A robot's forearm is turned by a 200 W motor through a toothed belt, and the belt has to be tensioned by moving the motor. Design the plate that carries the motor; 400 a year.

Datum is the motor's axis, x in the direction of the belt pull, heights from the seat in the aluminium housing toward the belt. The motor comes from the other side, through a window of 68 mm in x and 64 mm in y. Its flange is 60 mm square and 7 mm thick, with a 50 mm pilot and four holes for M5 on a 70 mm circle. The housing has M4 threads at x ±14, y ±37, in a pocket of 72 × 92 mm with 16 mm corners. The belt pulley's hub, 30 mm across, begins at 7 mm, and its 52 mm flange at 15.5 mm. The motor needs 2 mm of movement each way. The belt pulls with 90 N at rest and up to about 170 N in work. The room is closed and dry.

The plate bridges the window and clamps to the two strips beside it. It measures 68 × 88 mm with 14 mm corners, which leaves 2 mm all round in the pocket, just the travel that is asked for.

I cut it by laser from 4.76 mm S235 and zinc plate it. That leaves 2.2 mm to the pulley, and steel of this thickness holds M5 threads, so the motor's screws need no nuts on the belt side.

Four slots, 4.5 mm wide with 4 mm of travel in x, take the M4 screws. The motor is drawn back until the belt is tight, then the screws clamp the plate. The middle hole is 50.4 mm and centres the pilot loosely, which is enough because the slots set the belt's centre distance.

The model, in build123d:

```python
"""J4 motor plate."""

import math
from typing import NamedTuple
from build123d import *

UP = Plane.XY
ALONG = Plane.YZ
CUT = Mode.SUBTRACT
PITCH = {3: 0.5, 4: 0.7, 5: 0.8, 6: 1, 8: 1.25, 10: 1.5, 12: 1.75, 16: 2}
CLEARANCE = {3: 3.4, 4: 4.5, 5: 5.5, 6: 6.6, 8: 9, 10: 11, 12: 13.5, 16: 18}
THICK = 4.76


def at(plane, u=0, v=0, h=0, turn=0, flip=False):
    return Plane(plane.location * Pos(u, v, h) * Rot(0, 0, turn) * Rot(180 * flip, 0, 0))


def polar(r, angle, u=0, v=0):
    return u + r * math.cos(math.radians(angle)), v + r * math.sin(math.radians(angle))


def ring(d, count, start=0):
    return [polar(d / 2, start + k * 360 / count) for k in range(count)]


def grid(us, vs):
    return [(u, v) for u in us for v in vs]


def pair(half, middle=0):
    return middle - half, middle + half


def oblong(u0, u1, v0, v1, r):
    """The four corner circles of a rounded rectangle."""
    return [(u0 + r, v0 + r, r), (u1 - r, v0 + r, r), (u1 - r, v1 - r, r), (u0 + r, v1 - r, r)]


class Screws(NamedTuple):
    """Screws across the joint at h = face. Their heads bear at face + grip."""
    plane: Plane
    points: list
    size: int
    length: int
    face: float
    grip: float
    kind: str = "ISO4762"

    def on(self, plane):
        return self._replace(plane=plane)

    @property
    def way(self):
        return math.copysign(1, self.grip)

    @property
    def depth(self):
        return math.ceil(self.length - abs(self.grip) + 1.6 * PITCH[self.size])


class Servo(NamedTuple):
    frame: float
    pilot: float
    pilot_height: float
    circle: float
    screw: int
    flange: float
    shaft: float
    shaft_length: float
    stator: float
    brake: float
    cap: float
    cap_length: float


class Belt(NamedTuple):
    """HTD belt drive: pitch, teeth of the two pulleys, belt length and width."""
    pitch: float
    driver: int
    driven: int
    length: float
    width: float

    def diameter(self, teeth):
        return round(teeth * self.pitch / math.pi - {3: 0.76, 5: 1.14}[self.pitch], 2)

    @property
    def centres(self):
        b = self.length - self.pitch * (self.driver + self.driven) / 2
        return (b + math.sqrt(b * b - 2 * ((self.driven - self.driver) * self.pitch / math.pi) ** 2)) / 4


ELBOW_OFFSET = 210
SERVO_J4 = Servo(60, 50, 3, 70, 5, 7, 14, 30, 78, 40, 54, 26)
ROLL = at(ALONG, 0, ELBOW_OFFSET)
J4_BELT, J4_MOTOR_ANGLE = Belt(5, 30, 48, 440, 9), -45
J4_MOTOR = at(ROLL, *polar(J4_BELT.centres, J4_MOTOR_ANGLE), turn=J4_MOTOR_ANGLE)
J4_PLATE = oblong(-34, 34, -44, 44, 14)
J4_PLATE_H = 92


def motor_screws(plane, servo, length, face, way, count=4):
    return Screws(plane, ring(servo.circle, count, 45), servo.screw, length, face, way * servo.flange)


J4_PLATE_SCREWS = Screws(J4_MOTOR, grid(pair(14), pair(37)), 4, 12, J4_PLATE_H, -THICK)
J4_MOTOR_SCREWS = motor_screws(J4_MOTOR, SERVO_J4, 12, J4_PLATE_H, 1)


def outline(circles, inset=0):
    """The face inside a band drawn anticlockwise round circles (u, v, r); a negative r is a hollow corner."""
    circles = [(Vector(u, v), r - inset) for u, v, r in circles]
    normals = []
    for (a, ra), (b, rb) in zip(circles, circles[1:] + circles[:1]):
        normals.append(math.degrees(math.atan2(b.Y - a.Y, b.X - a.X) - math.acos((ra - rb) / (b - a).length)))
    arcs = []
    for (c, r), before, after in zip(circles, normals[-1:] + normals, normals):
        sweep = (after - before) % 360 if r > 0 else -((before - after) % 360)
        arcs.append([polar(r, before + sweep * k / 2, c.X, c.Y) for k in range(3)])
    with BuildSketch() as sketch:
        with BuildLine():
            for arc, following in zip(arcs, arcs[1:] + arcs[:1]):
                ThreePointArc(*arc)
                Line(arc[2], following[0])
        make_face()
    return sketch.sketch.face()


def prism(face, plane, h0, h1, mode=Mode.ADD):
    return extrude(plane.offset(h0) * face, abs(h1 - h0), dir=plane.z_dir * math.copysign(1, h1 - h0), mode=mode)


def pins(plane, points, d, h0, h1, mode=Mode.ADD):
    with BuildSketch() as sketch:
        with Locations(*points):
            Circle(d / 2)
    return prism(sketch.sketch, plane, h0, h1, mode)


def holes(plane, points, d, h0, h1):
    pins(plane, points, d, h0, h1, CUT)


def slots(screws, play=4, turn=0):
    with BuildSketch() as sketch:
        with Locations(*screws.points):
            SlotCenterToCenter(play, CLEARANCE[screws.size], rotation=turn)
    prism(sketch.sketch, UP, 0, abs(screws.grip), CUT)


circles = J4_PLATE
servo = SERVO_J4
slides = J4_PLATE_SCREWS
screws = J4_MOTOR_SCREWS

thick = abs(slides.grip)
with BuildPart() as plate:
    prism(outline(circles), UP, 0, thick)
    holes(UP, [(0, 0)], servo.pilot + 0.4, 0, thick)
    holes(UP, screws.points, screws.size, 0, thick)
    slots(slides)

result = plate.part
```
